- In a small mechanical counter, this pinion takes the carry from one number ring to the ring below.
- Datum: its lower face, on a fixed steel pin 1.5 mm across. Pinions are stacked on the pin every 5.4 mm.
- The rings' axis is 8.3 mm away.
- Lower ring: a drum of 6.3 mm radius up to 2.0 mm, then 20 teeth of module 0.6 from 2.0 to 3.1 mm, with root radius 5.15 and tip radius 6.3 mm.
- Upper ring: two carry teeth from 3.3 mm up, on a root radius of 5.15 mm. From 4.4 mm up there is a drum of 6.3 mm radius, notched between those teeth.
- Each pass of the carry teeth must move the lower ring by two teeth. At other times the upper drum must keep the pinion from turning.
- Hand speed, light load, no lubrication.
- 100,000 a year, two in each counter.

Eight teeth of module 0.6 fit the 8.3 mm centre distance, and two of them make the quarter turn that is needed. All eight mesh with the lower ring. They start at 2.3 mm, 0.3 mm above its drum.

The lock comes from their upper ends. Four teeth stop at 4.1 mm, just under the upper drum. The other four run on to 5.2 mm, and two of these rest against the drum until its notch comes round.

The tip radius is 3.05 mm, which leaves 0.1 mm to the rings' roots. The teeth are shifted outwards, which strengthens so small a pinion at the root.

Below the teeth a plain hub of 1.8 mm radius clears the lower drum by 0.2 mm. The whole is 5.35 mm high, with 0.05 mm of play in the stack. The bore is 1.6 mm on the 1.5 mm pin.

PA6 runs dry on steel. The pin gate lies in a well 0.3 mm deep in the end face, so its mark does not lift the next pinion.

CAD program (CadQuery, mm):

```python
"""Carry pinion."""

from math import acos, cos, pi, radians, sin, tan
import cadquery as cq

PLAY = 0.2
RING_PITCH = 5.4
MODULE = 0.6
PINION_TEETH = 8
SHIFT = 0.3
BACKLASH = 0.1
PINION_ROOT = 1.8
PINION_R = 3.05
BAND = 1.1
PIN_D = 1.5
PINION_HUB = 2.3
PINION_GATE_X = 1.3
WELL_W = 1.4
WELL_DEPTH = 0.3
WHEEL_H = RING_PITCH - 0.05


def tooth(count, shift, root, tip, height):
    """One involute tooth of 20 degrees that points along x."""
    pressure = radians(20)
    base, flank = MODULE * count / 2 * cos(pressure), []
    for r in (root + (tip - root) * k / 5 for k in range(6)):
        roll = acos(min(1, base / r))
        half = (pi / 2 + 2 * shift * tan(pressure) - BACKLASH / MODULE) / count + tan(pressure) - pressure - tan(roll) + roll
        flank.append((r * cos(half), r * sin(half)))
    other = [(x, -y) for x, y in reversed(flank)]
    return (
        cq.Workplane("XY")
        .moveTo(root - 0.3, 0)
        .lineTo(*flank[0])
        .spline(flank[1:], includeCurrent=True)
        .lineTo(*other[0])
        .spline(other[1:], includeCurrent=True)
        .close()
        .extrude(height)
    )


top = RING_PITCH - PLAY
pinion = cq.Workplane("XY").circle(PINION_ROOT).extrude(WHEEL_H)
pinion = pinion.cut(
    cq.Workplane("XY", origin=(PINION_GATE_X, 0, WHEEL_H)).box(2, WELL_W - 0.3, 2 * WELL_DEPTH)
)
for start, end in ((0, top - BAND), (360 / PINION_TEETH, top)):  # short teeth, and long ones that lock on the drum
    pinion_tooth = tooth(PINION_TEETH, SHIFT, PINION_ROOT, PINION_R, end - PINION_HUB).translate((0, 0, PINION_HUB))
    for k in range(PINION_TEETH // 2):
        angle = start + k * 720 / PINION_TEETH
        pinion = pinion.union(pinion_tooth.rotate((0, 0, 0), (0, 0, 1), angle))
pinion = pinion.faces("<Z").workplane(origin=(0, 0, 0)).hole(PIN_D + 0.1)

result = pinion
```
